This is the fixed iron of a brake magnet. Heights count from its pole faces, against which a steel plate of 129 mm is pulled. It holds a potted coil, 69.4 mm in bore, 96.6 mm across and 27 mm high, with two cable splices beside it and a 6 mm cable leaving sideways. Seven springs, 8 mm across, push the plate off: four on a 58 mm circle, backed by plungers with 5 mm stems that pass out at the rear, and three on a 110 mm circle, 24 mm long with the plate 0.3 mm away. A torque adjuster with an M45 x 1.5 thread screws into the rear and moves by 6.5 mm. Its 42 mm tail carries a snap ring, 45.1 mm across, whose rear face must meet a stop at 23 mm when the adjuster is screwed out. The housing stands on three M10 x 1 sleeves on a 112 mm circle, with M6 screws through them. Provide for two 4.5 mm hand-release rods on 119 mm centres and an M4 earth screw. 3,000 a year, in damp air.

Flux and an irregular outside call for a casting, so I take ferritic ductile iron, sand cast, and machine the fits. Everything is painted except the faces that fit or conduct.

The coil's groove runs from 69 to 98 mm diameter and is 28 mm deep. The body is 36 mm high, which leaves a back of 8 mm. At the inner pole's edge this gives 2π x 34.5 x 8 = 1,734 mm², about the pole's own area. A pocket beside the groove takes the splices.

The inner pole is 11 mm wide, and the 8.4 mm spring bores leave 1.3 mm on each side. They end at 33 mm and go on as 5.2 mm holes for the stems. The outer bores are 23.7 mm deep, to suit the fitted springs.

A boss 7 mm high lengthens the adjuster's thread to 14.5 mm. Below it, a land of 42.4 mm in the bore can stop the adjuster. Two ledges at the sides carry the hand-release holes.

The part in CadQuery (millimetres):

```python
"""Magnet housing."""

from math import asin, cos, degrees, radians, sin, tan
import cadquery as cq

cast_draft, floor_round = 2, 2  # draft of ledges and boss, round of the floors
screw_r = 56
screw_clear = 6.6
screw_angles = (90, 210, 330)
air_gap = 0.3  # set anew with the sleeves when wear has made it 0.8
housing_r, housing_h, housing_draft, housing_round = 64.5, 36, 1.5, 0.8
boss_r, boss_h = 34.5, 7
ledge_x, ledge_y, ledge_z = 54.5, -18, 16
seat_z, seat_draft, seat_x, seat_round, back_seat_y, back_seat_w = 31.5, 18, 43.5, 8, 48, 21
spotface_d, spotface_z = 11, 30  # flat seats for the washers
recess_angle, recess_r, recess_end, recess_round, recess_draft = -53, 54.5, 1.5, 3, 4
panel_depth, panel_draft, panel_r, panel_w, panel_span, panel_angles = 1, 20, 48.5, 10, 40, (51, 129)
panel_round = 2
front_panel, front_panel_y, small_panel, small_panel_at = (34, 12), -45.5, 10.5, (-44.5, 3)
release_x, release_d, pin_y, pin_d = 59.5, 5, 12, 3.5  # holes for a hand release
cable_angle, cable_z, cable_hole = 243, 10, 8
pocket_r, pocket_w, pocket_depth, pocket_round = 59, 26, 22, 5.5  # room for the coil's splices, open to groove and pole face
earth_angle = 120
earth_r = 62.5
earth_z = 12
earth_flat_w = 10
earth_hole = 10
earth_screw = (4, 6, 7, 3)
pole_bore, groove_in, groove_out, groove_depth = 47, 34.5, 49, 28
land_d, land_z, land_h = 42.4, 23, 3  # the land in the bore that stops the snap ring
inner_r, inner_angles, inner_depth = 29, (0, 90, 180, 270), 33  # inner springs
outer_r, outer_angles, spring_bore = 55, (30, 150, 270), 8.4  # outer springs
spring_fitted = 24
plunger_hole = 5.2
sleeve_d = 10
sleeve_clear = 10.6
sleeve_clear_depth = 5
sleeve_hole = 23.5
stem_d = 45
stem_core = 43.4
stem_tap = 14.5
former_h = 27
former_wall = 1.2
former_play = 0.2
former_draft = 0.5
barrel_r = groove_in + former_play + former_wall + former_h * tan(radians(former_draft)) / 2
boss_z = housing_h + boss_h
outer_depth = spring_fitted - air_gap


def polar(r, angle):
    return r * cos(radians(angle)), r * sin(radians(angle))


def around(r, angles):
    return [polar(r, a) for a in angles]


def bores(places, d, depth, z=0):
    """Plain cylinders that rise from z."""
    return cq.Workplane("XY", origin=(0, 0, z)).pushPoints(places).circle(d / 2).extrude(depth)


def drilled(d, depth):
    """A blind hole that rises from z = 0 and ends in the point of a 140 degree drill."""
    return (
        cq.Workplane("XZ")
        .polyline([(0, 0), (d / 2, 0), (d / 2, depth), (0, depth + d / 2 * tan(radians(20)))])
        .close()
        .revolve(360, (0, 0, 0), (0, 1, 0))
    )


def pockets(outlines, floor, top, angle, radius):
    """Cast pockets that widen upward from their floor."""
    return (
        cq.Workplane("XY", origin=(0, 0, floor))
        .placeSketch(outlines)
        .extrude(top - floor, taper=-angle)
        .faces("<Z")
        .edges()
        .fillet(radius)
    )


def panel_outline(angle, z, grow):
    """A piece of a ring with round corners, larger by grow on every side."""
    half = panel_span / 2
    r_in, r_out = panel_r - panel_w / 2, panel_r + panel_w / 2

    def corner(side, outer):
        """Three points of a corner's arc, from the straight end to the long arc."""
        r = r_out - panel_round if outer else r_in + panel_round
        turn = half - degrees(asin(panel_round / r))
        x, y = polar(r, angle + side * turn)
        first, last = half + 90, turn if outer else turn + 180
        points = []
        for direction in (first, (first + last) / 2, last):
            dx, dy = polar(panel_round + grow, angle + side * direction)
            points.append((x + dx, y + dy))
        return points

    a, b = corner(-1, True), corner(1, True)
    c, d = corner(1, False), corner(-1, False)
    return (
        cq.Workplane("XY", origin=(0, 0, z))
        .moveTo(*a[0])
        .threePointArc(a[1], a[2])
        .threePointArc(polar(r_out + grow, angle), b[2])
        .threePointArc(b[1], b[0])
        .lineTo(*c[0])
        .threePointArc(c[1], c[2])
        .threePointArc(polar(r_in - grow, angle), d[2])
        .threePointArc(d[1], d[0])
        .close()
        .val()
    )


def curved_panel(angle):
    """A shallow curved pocket that widens upward from its floor."""
    floor = panel_outline(angle, housing_h - panel_depth, 0)
    top = panel_outline(angle, housing_h, panel_depth * tan(radians(panel_draft)))
    return (
        cq.Workplane(obj=cq.Solid.makeLoft([floor, top], True))
        .faces("<Z")
        .edges()
        .fillet(panel_depth / 2)
    )


def housing_casting():
    """The magnet housing from the pole faces up, before any hole is cut."""
    far = 2 * housing_r
    ledges = (
        cq.Sketch()
        .push([(side * (ledge_x + far / 2), ledge_y + far / 2) for side in (1, -1)])
        .rect(far, far)
        .reset()
        .vertices()
        .fillet(recess_round)
        .reset()
    )
    seats = (
        cq.Sketch()
        .push([(side * (seat_x + far / 2), ledge_y - far / 2) for side in (1, -1)])
        .rect(far, far)
        .reset()
        .vertices()
        .fillet(seat_round)
        .reset()
        .push([(0, back_seat_y + housing_r / 2)])
        .slot(housing_r - back_seat_w, back_seat_w, angle=90)
        .reset()
    )
    recess = (
        cq.Sketch()
        .push([(recess_r + far / 2, recess_end - far / 2)])
        .rect(far, far)
        .reset()
        .vertices()
        .fillet(recess_round)
        .reset()
    )
    small = (
        cq.Sketch()
        .push([small_panel_at])
        .rect(small_panel, small_panel)
        .reset()
        .vertices()
        .fillet(panel_round)
        .reset()
    )
    front = (
        cq.Sketch()
        .push([(0, front_panel_y)])
        .rect(*front_panel)
        .reset()
        .vertices()
        .fillet(5)
        .reset()
    )
    casting = (
        cq.Workplane("XY")
        .circle(housing_r)
        .extrude(housing_h, taper=housing_draft)
        .cut(pockets(seats, seat_z, housing_h, seat_draft, floor_round))
        .cut(pockets(ledges, ledge_z, housing_h, cast_draft, floor_round))
        .cut(
            pockets(recess, ledge_z, housing_h, recess_draft, floor_round)
            .rotate((0, 0, 0), (0, 0, 1), recess_angle)
        )
        .faces(">Z")
        .edges()
        .fillet(housing_round)
    )
    for angle in panel_angles:
        casting = casting.cut(curved_panel(angle))
    for panel in (small, front):
        casting = casting.cut(pockets(panel, housing_h - panel_depth, housing_h, panel_draft, panel_depth / 2))
    boss = cq.Workplane("XY", origin=(0, 0, housing_h)).circle(boss_r).extrude(boss_h, taper=cast_draft)
    return (
        casting.union(boss)
        .edges("%CIRCLE")
        .filter(lambda e: abs(e.radius() - boss_r) < 0.01)
        .fillet(floor_round)
    )


release_holes = [(side * release_x, 0) for side in (1, -1)]
pin_holes = [(side * release_x, pin_y) for side in (1, -1)]


def coil_room():
    """The coil's groove with the pocket for the splices."""
    pocket = (
        cq.Workplane("XY", origin=((barrel_r + pocket_r) / 2, 0, 0))
        .rect(pocket_r - barrel_r, pocket_w)
        .extrude(pocket_depth)
        .edges("|Z")
        .fillet(pocket_round)
        .rotate((0, 0, 0), (0, 0, 1), cable_angle)
    )
    return cq.Workplane("XY").circle(groove_out).circle(groove_in).extrude(groove_depth).union(pocket)


part = (
    housing_casting()
    .cut(bores([(0, 0)], land_d, boss_z))
    .cut(bores([(0, 0)], pole_bore, land_z))
    .cut(bores([(0, 0)], stem_core, boss_z - land_z - land_h, land_z + land_h))
    .cut(bores([(0, 0)], stem_d, stem_tap, boss_z - stem_tap))
    .cut(coil_room())
)

for x, y in around(inner_r, inner_angles):
    part = part.cut(drilled(spring_bore, inner_depth).translate((x, y, 0)))
part = part.cut(bores(around(inner_r, inner_angles), plunger_hole, boss_z))
part = part.cut(bores(around(outer_r, outer_angles), spring_bore, outer_depth))

screws = around(screw_r, screw_angles)
part = part.cut(bores(screws, sleeve_clear, sleeve_clear_depth))
for x, y in screws:
    part = part.cut(drilled(sleeve_d, sleeve_hole).translate((x, y, 0)))
part = part.cut(bores(screws, screw_clear, boss_z))
part = part.cut(bores(screws, spotface_d, boss_h, spotface_z))

for places, d in ((release_holes, release_d), (pin_holes, pin_d)):
    part = part.cut(bores(places, d, ledge_z))

cable_exit = (
    cq.Workplane("YZ", origin=(pocket_r, 0, cable_z))
    .circle(cable_hole / 2)
    .extrude(housing_r - pocket_r)
    .rotate((0, 0, 0), (0, 0, 1), cable_angle)
)
earth_seat = (
    cq.Workplane("YZ", origin=(earth_r, 0, earth_z))
    .rect(housing_r, earth_flat_w)
    .extrude(housing_r - earth_r)
    .rotate((0, 0, 0), (0, 0, 1), earth_angle)
)
earth_bore = (
    drilled(earth_screw[0], earth_hole)
    .rotate((0, 0, 0), (0, 1, 0), -90)
    .translate((earth_r, 0, earth_z))
    .rotate((0, 0, 0), (0, 0, 1), earth_angle)
)

result = part.cut(cable_exit).cut(earth_seat).cut(earth_bore)
```
